A hydraulic cylinder helps a robot's shoulder by pulling on it. Design the end piece that joins the cylinder to its fixed pivot pin. Datum: the pin's axis and the middle of the bearing.
- Bearing: spherical roller 22210, 90 mm outside, 23 wide, fitted from the outer side.
- Seals: 60 × 90 × 7 on the outer side, 60 × 80 × 7 on the inner side.
- Cylinder barrel: steel, Ø60, at right angles to the pin; its end lies 55 mm from the pin's axis and is joined for good.
- Room along the pin: 45 mm to the inner side, 34 mm to the outer.
- Pull up to 48 kN, varying with every move, while the cylinder swings through 27°.
- Dust and water must stay out of the bearing. Yearly need: 1,000.

The barrel is joined for good, so the eye is weldable S355, milled from thick plate. It is 66 mm wide, which holds the bearing and both seals and stays inside the room on either side.

One Ø90 bore from the outer side takes bearing and seal. It stops at a shoulder, beyond which the bore is Ø80 for the inner seal. A press fit and this shoulder locate the bearing without a ring or groove.

Round the bore the outside is Ø110, a 10 mm wall at the bearing. The two sides together have about 1,530 mm², so 48 kN gives a mean of 31 MPa.

On the barrel's side the eye ends in a flat with a socket, Ø60.2 and 3 mm deep, which centres the barrel for welding. The 66 mm width leaves 2.1 mm of land beside its chamfered mouth. That limits the weld there, and it needs a fatigue test.

The model, in build123d:

```python
"""Cylinder eye."""

import math
from dataclasses import dataclass
from functools import cache
from build123d import *

STOCK = 3  # machining stock on castings
LEAD_IN = 0.8
PRESS = 0.03
WAYS = {"+X": (1, 0, 0), "-X": (-1, 0, 0), "+Y": (0, 1, 0), "-Y": (0, -1, 0), "+Z": (0, 0, 1), "-Z": (0, 0, -1)}
CUT = Mode.SUBTRACT


def spot(axis, u, v, h):
    """The point at h along an axis; (u, v) are the other two coordinates, in the order x, y, z."""
    return Vector({"X": (h, u, v), "Y": (u, h, v), "Z": (u, v, h)}[axis[-1]])


def polar(radius, angle, centre=(0, 0)):
    return centre[0] + radius * math.cos(math.radians(angle)), centre[1] + radius * math.sin(math.radians(angle))


def contour(points):
    """A closed outline as (start, middle of an arc or None, end). A third number rounds that corner; a negative one chamfers it."""
    ends = []
    for before, here, after in zip([points[-1], *points], points, [*points[1:], points[0]]):
        p, size = Vector(here[:2]), here[2] if len(here) > 2 else 0
        a, b = (Vector(before[:2]) - p).normalized(), (Vector(after[:2]) - p).normalized()
        half = math.radians(a.get_angle(b)) / 2
        run = size / math.tan(half) if size > 0 else -size
        ends.append((p + a * run, p + (a + b).normalized() * (size / math.sin(half) - size) if size > 0 else None, p + b * run))
    parts = [part for here, after in zip(ends, [*ends[1:], ends[0]]) for part in (here, (here[2], None, after[0]))]
    return [part for part in parts if (part[0] - part[2]).length > 1e-6]


def sketch(points, place):
    """The face inside an outline; place(u, v) says where its points lie."""
    edges = [Edge.make_line(place(a.X, a.Y), place(b.X, b.Y)) if m is None else Edge.make_three_point_arc(*(place(p.X, p.Y) for p in (a, m, b))) for a, m, b in contour(points)]
    return Face(Wire(edges))


def prism(points, axis, low, high):
    return Solid.extrude(sketch(points, lambda u, v: spot(axis, u, v, low)), spot(axis, 0, 0, high - low))


def spun(profile, axis="Z", centre=(0, 0), first=0, angle=360):
    """A profile of (radius, height) revolved about an axis."""
    face = sketch(profile, lambda r, h: spot(axis, *polar(r, first, centre), h))
    return Solid.revolve(face, angle, Axis(spot(axis, *centre, 0), WAYS["-Y" if axis == "Y" else "+" + axis]))


@dataclass
class Seat:
    """A machined round floor at `level` that looks toward `way`. With `deep` it is a bore with a lead-in; inside `free` there is no metal to cut."""
    way: str
    level: float
    d: float
    deep: float = 0
    free: float = 0
    centre: tuple = (0, 0)
    name: str = "face"
    lead: float = LEAD_IN

    def solid(self, stock=0):
        r, up = self.d / 2, 1 if self.way[0] == "+" else -1
        if stock and self.deep:
            shape = [(0, stock), (r - stock, stock), (r - stock, self.deep + 2 * stock), (0, self.deep + 2 * stock)]
        elif self.deep:
            shape = list(dict.fromkeys([(0, 0), (r, 0), (r, self.deep - self.lead), (r + self.lead, self.deep), (0, self.deep)]))
        else:
            shape = [(0, 0), (r, 0), (r, STOCK + 1), (0, STOCK + 1)]
        return spun([(x, self.level + up * h) for x, h in shape], self.way[1], self.centre)


def machine(seats=(), holes=()):
    for seat in seats:
        add(seat.solid(), mode=CUT)
    for group in holes:
        add(group.solids(), mode=CUT)


BARREL_D = 60
EYE_D, EYE_WIDTH, EYE_FLAT, BARREL_SOCKET = 110, 66, 58, 3
BARREL_START = EYE_FLAT - BARREL_SOCKET
EYE_OUTLINE = [(EYE_FLAT, -36, 3), (EYE_FLAT, 36, 3), (30, EYE_D / 2, 40), (-EYE_D / 2, EYE_D / 2, EYE_D / 2), (-EYE_D / 2, -EYE_D / 2, EYE_D / 2), (30, -EYE_D / 2, 40)]
EYE_SEATS = [
    Seat("+Z", -11.5, 90 - 2 * PRESS, EYE_WIDTH / 2 + 11.5, name="seat of the bearing"),
    Seat("-Z", -11, 80, EYE_WIDTH / 2 - 11, name="way of the spacer"),
    Seat("+X", BARREL_START, BARREL_D + 0.2, BARREL_SOCKET, name="socket of the barrel"),
]


@cache
def make_cylinder_eye():
    with BuildPart() as eye:
        add(prism(EYE_OUTLINE, "Z", -EYE_WIDTH / 2, EYE_WIDTH / 2))
        machine(EYE_SEATS)
    return eye.part


result = make_cylinder_eye()
```
